A battery rack hangs on each flank of our drone. This is its long side wall, and I want one part for the inner and outer walls: 200 a year.

Heights count from the rack's underside, lengths from its middle. The wall closes a tray 744 mm long whose ends stand 255 mm high, with 3.5 mm outer bend radii, and is joined to it along bottom and ends. The inner wall bolts to two upright 40 mm tubes at ±230 mm, with M6 bolts at heights of 128.5 and 245 mm. The bolts go in from inside the rack, and a 4 mm key has to reach them from outside. Inside the inner wall, a 4.76 mm 6061 doubler, 260 mm long, is welded on at each tube. It takes the pack's overhang to the tube and sinks the bolts' countersunk heads.

The pack weighs 19 kg, and its centre is 110 mm from the tubes. Two 25 mm straps pass over it at ±80 mm. Every gram counts, and it gets rained on.

The pack's overhang makes 190 N x 0.11 m = 21 N m. Over the 116.5 mm between bolts that is 180 N, or 90 N a bolt when both tubes share it. That is little for the bolts, so I cut the wall down to a frame and left the bending to the doublers.

It is 2.28 mm 6061-T6, which welds to the tray. A 240 x 217 mm bay round each tube keeps two crossed 24 mm braces, which meet at the lower bolt. The 120 mm wide middle is open. A 20 mm sill and an 18 mm rail remain below and above, and the upper bolts sit in the rail.

The inner wall can't carry the overhang alone. Four brace legs run down from the lower bolts, and if they share the 21 N m, each takes 5.2 N m. That bends a 24 x 2.28 mm strip at 250 MPa, and 6061 keeps only some 110 MPa beside a weld. With the doublers on the braces and rail it is about 52 MPa, so the inner wall must never be used without them.

Each 6.6 mm bolt hole has a 19 mm round pad. The same holes in the outer wall let the 4 mm key through. Two 28 x 4 mm slots in the rail take the straps. All of it is one flat laser cut.

With an unbroken sill, the wall and the tray would make a pan that holds about 2.9 litres of rain when no pack is in. Two notches in the bottom edge, 10 mm wide and 8 mm high, let it out. They sit at ±85 mm, under the 50 mm webs beside the open middle, and the weld must skip them. The tray's 1.52 mm floor leaves 6.5 mm of their height open. Of a 5 mm notch it would leave 3.5 mm, which water can bridge.

CAD program (CadQuery, mm):

```python
"""Rack side."""

import math
import cadquery as cq

CLEAR = {3: 3.4, 4: 4.5, 5: 5.5, 6: 6.6, 8: 9}
HANGER_X = 230
RACK_L = 744
RACK_H = 255
RACK_T, RACK_TRAY_T, RACK_BEND = 2.28, 1.52, 2
STRAP_SLOT, STRAP_SLOT_AT = (28, 4), (80, RACK_H - 14)  # for the two 25 mm straps over a pack
DRAIN_W, DRAIN_H, DRAIN_X = 10, 8, 85  # notches that let rain out over the tray's floor; the weld skips them
RACK_SILL = 20
RACK_RAIL = 18
BAY_W = 240
GATE_W = 120
BRACE_W = 24
BAY_H = RACK_H - RACK_SILL - RACK_RAIL
RACK_BOLTS = (RACK_SILL + BAY_H / 2, RACK_H - 10)


def braced_bay(width):
    """The four openings that a cross brace leaves of a bay."""
    slope = math.degrees(math.atan2(BAY_H, width))
    bay = cq.Workplane("XY").rect(width, BAY_H).extrude(RACK_T)
    for s in (1, -1):
        brace = cq.Workplane("XY").rect(2 * width, BRACE_W).extrude(RACK_T)
        bay = bay.cut(brace.rotate((0, 0, 0), (0, 0, 1), s * slope))
    return bay.edges("|Z").fillet(2)


bay = braced_bay(BAY_W)
gate = (
    cq.Workplane("XY")
    .moveTo(0, RACK_BOLTS[0])
    .rect(GATE_W, BAY_H)
    .extrude(RACK_T)
    .edges("|Z")
    .fillet(2)
)
drains = (
    cq.Workplane("XY")
    .pushPoints([(DRAIN_X, 0), (-DRAIN_X, 0)])
    .rect(DRAIN_W, 2 * DRAIN_H)
    .extrude(RACK_T)
    .edges("|Z")
    .fillet(2)
)
bolts = [(s * HANGER_X, z) for s in (1, -1) for z in RACK_BOLTS]
bosses = cq.Workplane("XY").pushPoints(bolts).circle(9.5).extrude(RACK_T)

side = (
    cq.Workplane("XY")
    .moveTo(0, RACK_H / 2)
    .rect(RACK_L, RACK_H)
    .extrude(RACK_T)
    .edges("|Z")
    .fillet(RACK_BEND + RACK_TRAY_T)
    .cut(bay.translate((HANGER_X, RACK_BOLTS[0], 0)))
    .cut(bay.translate((-HANGER_X, RACK_BOLTS[0], 0)))
    .cut(gate)
    .union(bosses)
    .pushPoints(bolts)
    .circle(CLEAR[6] / 2)
    .cutThruAll()
    .pushPoints([(s * STRAP_SLOT_AT[0], STRAP_SLOT_AT[1]) for s in (1, -1)])
    .slot2D(*STRAP_SLOT)
    .cutThruAll()
    .cut(drains)
)

result = side
```
